Background: a home robot's battery stands upright on the flat steel chassis and must not creep when the robot brakes or is carried.

Requirements, from the middle of the battery's footprint and the chassis' top face:

- Battery: 181 mm across the robot, 77 mm fore and aft, 167 mm high, 3 kg, its lower edges rounded to 2.5 mm.
- A separate clamp at each end holds it down and sideways. The clamps' feet are 54 mm wide, reach to 114 mm from the middle, and are screwed down at 106 mm out, 17 mm ahead and behind, into M4 threads in the chassis.
- This part locates the battery fore and aft; braking reaches 3 m/s².
- A fixed 10 mm shaft crosses behind the battery, its axis 44.5 mm back and 16 mm up.
- The battery must lift out for service.
- 1,000 a year, indoors.

Only fore and aft location is left to this part, and braking asks just 3 × 3 = 9 N. A 2 mm sheet of DC01, laser cut with two bends, does it without tooling.

The battery stands between two lips with 0.3 mm of play on each side. Its rounded edges clear the bends, whose inside radius is 2 mm, so it sits flat on the floor. The lips end 11 mm above the chassis. The rear one comes within about 1.2 mm of the crossing shaft there; a taller one would run into it. They are 171 mm long, 5 mm short of the battery at each end. The clamps reach only 27 mm ahead and behind, and the lips begin at 38.8 mm, which keeps them 11.8 mm apart.

Two wings, 54 mm wide like the clamps' feet, run out under them to 114 mm. The clamps' four screws pass through 4.5 mm holes and hold the cradle as well, so it needs no fasteners of its own.

The model, in CadQuery:

```python
"""Battery cradle."""

import cadquery as cq

SHEET_T = 2
DECK_X = 114
BATTERY_L = 181
BATTERY_W = 77
CLAMP_W = 54
CLAMP_SCREW_X = 106
CLAMP_SCREW_PITCH = 34
CRADLE_LIP = 11

t, lip = SHEET_T, BATTERY_W / 2 + 0.3 + SHEET_T / 2

# the battery stands on it, between its two lips
inside = (
    cq.Workplane("XY", origin=(0, 0, t))
    .box(BATTERY_L - 10, 2 * lip - t, CRADLE_LIP, centered=(True, True, False))
    .edges("|X and <Z")
    .fillet(t)
)
cradle = (
    cq.Workplane("XY")
    .box(BATTERY_L - 10, 2 * lip + t, CRADLE_LIP, centered=(True, True, False))
    .edges("|X and <Z")
    .fillet(2 * t)
    .cut(inside)
)

plate = (
    cq.Workplane("XY")
    .box(2 * DECK_X, CLAMP_W, t, centered=(True, True, False))
    .edges("|Z")
    .fillet(3)
)
screws = (
    cq.Workplane("XY")
    .rarray(2 * CLAMP_SCREW_X, CLAMP_SCREW_PITCH, 2, 2)
    .circle(4.5 / 2)
    .extrude(t)
)

result = cradle.union(plate).cut(screws)
```
